The stem opens and shuts a glue valve and draws the last drop back. Zero is the lower edge of the seat's lip, with the stem just at cut-off; up is positive, in mm.

- Seat lip: bore 3.94, from 0 to 1.9. Below: a 5.5 mm outlet room down to -8.2.
- Glue enters around 7.8, at up to 30 kgf/cm².
- Two packing lips, bore 3.94, start at 14.4 and 20.4. Higher up come an air seal and a 4 mm bush.
- Piston: 4.0 mm pilot bore, 4 deep, floor at 51.8, then M3 thread. The stem is tightened on that floor from its lower end.

It moves 1.5 down to let glue flow and up to 3.5 up to suck back. It must seal over that whole rise, and glue pressure must not push it open. It goes in from above, through the packing. 600 cycles a minute; 1,500 a year.

Land and shank are both 3.97 mm, so glue between them pushes up and down equally. They are ground in one pass, as the lips and the air seal run on them. The material is stainless 303, turned at both ends before grinding.

- **Land:** 4 mm long. At 3.5 mm of rise its lower edge is still 0.5 mm below the lip.
- **Waist:** 2.5 mm across and 4.5 mm long between two 2.0 mm ramps. At the top of travel it ends at 12.0, clear of the first packing lip at 14.4.
- **Ramps and nose:** 20 degrees, so the seals ride over them without being cut.
- **Upper end:** a shoulder meets the floor of the piston's bore, and the shank fills the pilot. The M3 thread has a 2.3 mm relief, so the shoulder seats fully.
- **Slot:** 1 x 1 mm in the nose, for a screwdriver.

CAD program (FreeCAD, mm):

```python
"""Stem."""

import math

import FreeCAD as App
import Part
from FreeCAD import Vector

M3 = (3, 0.5, 2.5)
lead = 0.3  # lead-in on spigots, bores and shaft ends
flange_t = 6.5
body_l = 33.5
spacer_l = 10
body_at = flange_t
spacer_at = body_at + body_l
flange_spigot_l = 2.5
stem_d, stem_play = 4, 0.03
heel_t = 1.2
seat_at = body_at + flange_spigot_l
cut_off_at = seat_at + heel_t
opening = 1.5  # down until the stop washer lands
suck_back = 2  # up to the stop screw, as it is set
stroke = opening + suck_back
spigot_l = 4
spring_pilot_l = 1.5
spacer_top = spacer_l + spigot_l + spring_pilot_l
hub_pilot_l = 4
pad_t = 1
pad_at = spacer_at + spacer_top + stroke
piston_at = pad_at + pad_t
land_l, nose_d = 4, 2.9
waist_d, waist_l = 2.5, 4.5
ramp_angle = 20  # from the axis, on the nose and at both ends of the waist
stem_thread_l, stem_neck_d, stem_neck_l = 6, 2.3, 1
slot_w, slot_h = 1, 1
ramp_l = (stem_d - stem_play - waist_d) / 2 / math.tan(math.radians(ramp_angle))
stem_end = -land_l - (stem_d - stem_play - nose_d) / 2 / math.tan(math.radians(ramp_angle))
stem_at = cut_off_at + suck_back
stem_l = piston_at + hub_pilot_l - stem_at


def half_section(*corners):
    """Face to revolve about Z, through corners given as (diameter, z)."""
    points = [Vector(d / 2, 0, z) for d, z in corners]
    return Part.Face(Part.makePolygon(points + points[:1]))


d, neck, top = stem_d - stem_play, stem_l + stem_neck_l, stem_l + stem_thread_l
section = half_section(
    # nose, land, waist and shank
    (0, stem_end), (nose_d, stem_end), (d, -land_l), (d, 0), (waist_d, ramp_l), (waist_d, ramp_l + waist_l),
    (d, 2 * ramp_l + waist_l), (d, stem_l),
    # thread for the piston, with its relief
    (stem_neck_d, stem_l), (stem_neck_d, neck), (M3[0], neck), (M3[0], top - lead), (M3[0] - 2 * lead, top), (0, top))
stem = section.revolve(Vector(0, 0, 0), Vector(0, 0, 1), 360)

# screwdriver slot
slot = Part.makeBox(stem_d, slot_w, slot_h, Vector(-stem_d / 2, -slot_w / 2, stem_end))
stem = stem.cut(slot)

result = stem
Part.show(result)
```
